A screw-driven lifting table needs a top plate that hangs its mechanism in the vehicle's frame. Take the table's centre as datum, y toward the vehicle's end.

- Two frame bearers at y = ±145, 30 wide, have M12 threads at x = ±110 and ±320, and one 10 mm dowel each, at (215, 145) and (-215, -145).
- Four pillars with 16 mm spigots at (±290, ±78) carry 6.3 kN in all.
- Two guide sleeves, 60 mm across, at x = ±165, with 94 mm flanges and four M8 screws each on a 78 circle, in line with x and y from the sleeve's centre, bring up to 1.5 kNm of tilting moment about x. Their spacing is set at assembly.
- Tubes of 80 mm rise at x = ±290.
- A bellows is clamped on top by a 706 × 236 frame, 18 wide, with ten M4 screws at (±70, ±109), (±225, ±109) and (±344, 0), and must breathe.
- A cover's free edge lies at y = 166, its underside 6 mm above this part.

240 a year are wanted.

All the interfaces are holes in one level, so this is a flat plate: 10 mm S355, laser-cut, with precise holes drilled in a jig.

Its size is 826 × 345. It covers both bearers, and its lip runs to y = 180, 14 mm under the cover's free edge, so the edge has a backing when someone presses on it.

The tilting moment sets the thickness. Half of it goes to each bearer, 750 Nm, and the pillars add 3.15 kN × 67 mm = 211 Nm. On the centre line the openings leave about 287 mm of plate, so the stress is about 200 N/mm². S355 carries that.

The sleeves get 60.6 mm holes. The 0.6 mm of play lets them move to their right spacing before their screws are tightened. The pillar holes are reamed, since the pillars must stand true. The tubes pass through 84 mm holes. A window of 210 × 190 lets the bellows breathe. The eight M12 screws are countersunk and lie flush beneath the moving table.

CAD program (CadQuery, mm):

```python
"""Lift head. Top plate of a lift: it lies on the frame's bearers and is the floor of the table's well.

Its lip backs the hood cap's free edge. The bellows breathes through its window."""

import cadquery as cq

LOWER_CLAMP = (706, 236, 18)
FOOT_SCREW_X = (70, 225)
HEAD = (826, 330)
HEAD_LIP = 15
HEAD_T = 10
HEAD_VENT = (210, 190, 25)
BEARER_Y = 145
HEAD_BOLT_X = (110, 320)
DOWEL_X = 215
SCREW_X = 290
COLUMN_X = 165
PILLAR_Y = 78
PILLAR_SPIGOT = 16
NUT_FLANGE = 80
SLEEVE_D = 60
SLEEVE_BOLTS = 78
PILOT_PLAY = 0.6                        # in laser-cut seats
CLEAR = {3: 3.4, 4: 4.5, 5: 5.5, 6: 6.6, 8: 9, 10: 11, 12: 13.5}
SUNK_HEAD = 2.24


def both(values):
    return [side * v for side in (-1, 1) for v in values]


FOOT_SCREW_AT = [(x, y) for x in both(FOOT_SCREW_X)
                 for y in both([(LOWER_CLAMP[1] - LOWER_CLAMP[2]) / 2])] + [(x, 0) for x in both([(LOWER_CLAMP[0] - LOWER_CLAMP[2]) / 2])]
SCREW_AT, COLUMN_AT = [(x, 0) for x in both([SCREW_X])], [(x, 0) for x in both([COLUMN_X])]
PILLAR_AT = [(x, y) for x in both([SCREW_X]) for y in both([PILLAR_Y])]
SLEEVE_BOLT_AT = [(x + i * SLEEVE_BOLTS / 2, j * SLEEVE_BOLTS / 2)
                  for x, _ in COLUMN_AT for i, j in ((1, 0), (0, 1), (-1, 0), (0, -1))]
HEAD_BOLT_AT = [(x, y) for x in both(HEAD_BOLT_X) for y in both([BEARER_Y])]
DOWEL_AT = [(side * DOWEL_X, side * BEARER_Y) for side in (-1, 1)]

vent = (
    cq.Workplane("XY")
    .rect(HEAD_VENT[0], HEAD_VENT[1])
    .extrude(HEAD_T)
    .edges("|Z")
    .fillet(HEAD_VENT[2])
)

plate = (
    cq.Workplane("XY")
    .box(HEAD[0], HEAD[1] + HEAD_LIP, HEAD_T, centered=(True, True, False))
    .translate((0, HEAD_LIP / 2, 0))
    .edges("|Z")
    .fillet(4)
    .cut(vent)
)

# Seats, countersunk holes for ISO 10642, and threads, which are plain, at their major diameter
plate = (
    plate.faces(">Z")
    .workplane(origin=(0, 0, HEAD_T))
    .pushPoints(SCREW_AT)
    .hole(NUT_FLANGE + 4)
    .pushPoints(COLUMN_AT)
    .hole(SLEEVE_D + PILOT_PLAY)
    .pushPoints(HEAD_BOLT_AT)
    .cskHole(CLEAR[12], SUNK_HEAD * 12, 90)
    .pushPoints(SLEEVE_BOLT_AT)
    .hole(8)
    .pushPoints(FOOT_SCREW_AT)
    .hole(4)
)

# Dowel and pillar holes have their lead-in on the underside, where y runs the other way
underside = cq.Plane(origin=(0, 0, 0), xDir=(1, 0, 0), normal=(0, 0, -1))
result = (
    plate.copyWorkplane(cq.Workplane(underside))
    .pushPoints([(x, -y) for x, y in DOWEL_AT])
    .cskHole(10.2, 11, 90)
    .pushPoints([(x, -y) for x, y in PILLAR_AT])
    .cskHole(PILLAR_SPIGOT, PILLAR_SPIGOT + 1, 90)
)
```
